Background: a vacuum filter funnel stands in the neck of a side-arm flask. This part joins the funnel's stem to the flask and seals both.

What it must do:
- Fit flask necks made for a No. 8 stopper: 41 mm at the wide end, 33 mm at the narrow end, 25 mm long.
- Seal on the stem. In its final place the stem is 8.66 mm in diameter at the part's lower end and 10.15 mm at its upper end, 25 mm higher. The stem's tip, 7.6 mm across, goes in first from above.
- Let the user push the stem in and pull it out by hand, since the funnel is also used without this part.
- Hold full vacuum.
- Bear repeated autoclaving at 121 °C.

We need 5,000 a year.

Two tapered fits have to seal on glass and plastic and still come apart by hand, so the part is one solid silicone cone. Silicone also stands the steam. The outside follows No. 8: 41 to 33 mm over 25 mm.

The bore has the stem's own taper but is 0.2 mm smaller a side, 8.26 mm at the bottom and 9.75 mm at the top. The 7.6 mm tip drops through freely. Because both tapers match, the full length grips only in the last 7 mm of travel: 0.2 mm / 0.03 mm per mm. A parallel bore small enough to seal at the lower end would be stretched 0.94 mm a side at the top.

A 1 mm radius at the bore's mouth leads the tip in, and 0.6 mm rounds the narrow end. Compression moulding is parted at the wide end, so no flash lies on the cone that seals in the flask.

CAD program (CadQuery, mm):

```python
"""Stopper."""

from math import radians, tan
import cadquery as cq

MAGNET_H = 8.5
MAGNET_END_PLAY = 0.2
BASE_CLOSURE_T = 1.5
DECK_Z = 85
DECK_T = 1.3
POCKET_DEPTH = DECK_T + MAGNET_H + MAGNET_END_PLAY
STEM_TIP_R = 3.8
STEM_TAPER = 0.7
STEM_SWELL = 1  # further degrees of taper from the stopper's end upward
GASKET_T = 1.5
PILOT_H = 3.5
STOPPER_TOP_R, STOPPER_END_R, STOPPER_H = 20.5, 16.5, 25
STOPPER_GRIP = 0.2  # the stem stretches its bore
CLOSURE_Z = DECK_Z - POCKET_DEPTH - BASE_CLOSURE_T
PILOT_Z = CLOSURE_Z - GASKET_T - PILOT_H
STOPPER_Z = PILOT_Z - STOPPER_H


def stem_r(z):
    """Outside radius of the stem, z above its tip."""
    return STEM_TIP_R + z * tan(radians(STEM_TAPER)) + max(z - STOPPER_Z, 0) * tan(radians(STEM_SWELL))


# For a side-arm flask whose neck takes No. 8
stopper = (
    cq.Workplane("XZ")
    .polyline([
        (stem_r(STOPPER_Z) - STOPPER_GRIP, 0),
        (STOPPER_END_R, 0),
        (STOPPER_TOP_R, STOPPER_H),
        (stem_r(PILOT_Z) - STOPPER_GRIP, STOPPER_H),
    ])
    .close()
    .revolve(360, (0, 0, 0), (0, 1, 0))
    .faces("<Z").edges(cq.selectors.RadiusNthSelector(-1)).fillet(0.6)
    .faces(">Z").edges(cq.selectors.RadiusNthSelector(0)).fillet(1)
)

result = stopper
```
